We need the finger for a two-fingered claw that picks up a 10 g plastic cup, 60 mm across under its rim. Ten thousand a year, one shape for left and right.

The datum is the knuckle, an M3 screw 22 mm from the claw's centre line. A small ram moves a pin parallel to that line, on a track 17.4 mm inward of the knuckle. A link of 10.5 mm between centres joins the pin to the finger by another M3 screw. The pin goes from 15 mm behind the knuckle (claw shut, tips meeting flat) to 15 mm ahead of it (claw open, link square to the track).

The ram closes the claw with only 3.9 N for both fingers, so don't count on friction to carry the cup. The tips should reach at least 60 mm ahead of the knuckle when shut.

The open position fixes the inner arm. With the link square, its finger end lies 15 mm ahead and 17.4 - 10.5 = 6.9 mm inward, so the arm is √(15² + 6.9²) = 16.5 mm long. Set at 134° to the finger's first stretch, it brings the tip faces together flat at the other end. Between the two the finger turns 82°.

Near shut, 3.2 mm of ram turns it 0.2 rad. Each finger then has 1.95 x 3.2 / 0.2 = 31 N mm, or about 0.45 N at the tip. That is too little to pinch a cup safely, so the finger reaches round it: 36 mm out, then 52 mm bent inward by 75°. The straight inner edge behind the tip is about 42 mm long and holds the cup under its rim. Shut, the tips lie 67 mm ahead.

Plywood of 2.5 mm, cut by laser, is flat on both faces, so turning it over gives the other hand. Both holes are 3.2 mm.

CAD program (CadQuery, mm):

```python
"""Finger."""

import math
import cadquery as cq

PLY = 2.5  # laser-grade basswood plywood; it varies by 0.2
EDGE_R = 1
PIVOT_HOLE = 3.2
KNUCKLE_Y = 22
PHALANX, FINGER_TIP, FINGER_BEND = 36, 52, 75
FINGER_ROOT_W, FINGER_KNEE_W, FINGER_SKEW, FINGER_PAD, FINGER_R = 11.5, 13.5, 4, 10.5, 6
LEVER, LEVER_ANGLE, LEVER_R = 16.5, 134, 4.5


def polar(length, angle):
    return cq.Vector(length * math.cos(math.radians(angle)), length * math.sin(math.radians(angle)))


def heading(v):
    return math.degrees(math.atan2(v.y, v.x))


def corners(body, *points):
    """The body's upright edges that lie nearest these points."""
    middles = [(cq.Vector(p) + cq.Vector(0, 0, PLY / 2)).toTuple() for p in points]
    return body.newObject([body.edges("|Z").edges(cq.NearestToPointSelector(m)).val() for m in middles])


PAD = cq.Vector(PHALANX, 0) + polar(FINGER_TIP, -FINGER_BEND)  # middle of a finger's tip face
FINGER_SHUT = -heading(PAD) - math.degrees(math.asin(KNUCKLE_Y / PAD.Length))  # the faces meet flat at this angle
HOLLOW, TIP_HOOK = cq.Vector(PHALANX - FINGER_SKEW, -FINGER_KNEE_W / 2), PAD - polar(FINGER_PAD / 2, -FINGER_SHUT)  # ends of the inner edge that holds a cup

pin, across, point = polar(LEVER, -LEVER_ANGLE), polar(LEVER_R, 90 - LEVER_ANGLE), PAD * 2 - TIP_HOOK
heel, crook, knee = (-FINGER_SKEW, FINGER_ROOT_W / 2), (0, -FINGER_ROOT_W / 2), (PHALANX + FINGER_SKEW, FINGER_KNEE_W / 2)
start = pin - across
finger = (
    cq.Workplane("XY")
    .moveTo(start.x, start.y)
    .threePointArc(polar(LEVER + LEVER_R, -LEVER_ANGLE), pin + across)
    .polyline([crook, HOLLOW, TIP_HOOK, point, knee, heel], includeCurrent=True)
    .close()
    .extrude(PLY)
)
finger = corners(finger, knee, heel).fillet(FINGER_R)
finger = corners(finger, HOLLOW, crook, TIP_HOOK, point).fillet(EDGE_R)
finger = finger.cut(
    cq.Workplane("XY").pushPoints([(0, 0), (pin.x, pin.y)]).circle(PIVOT_HOLE / 2).extrude(PLY)
)

result = finger
```
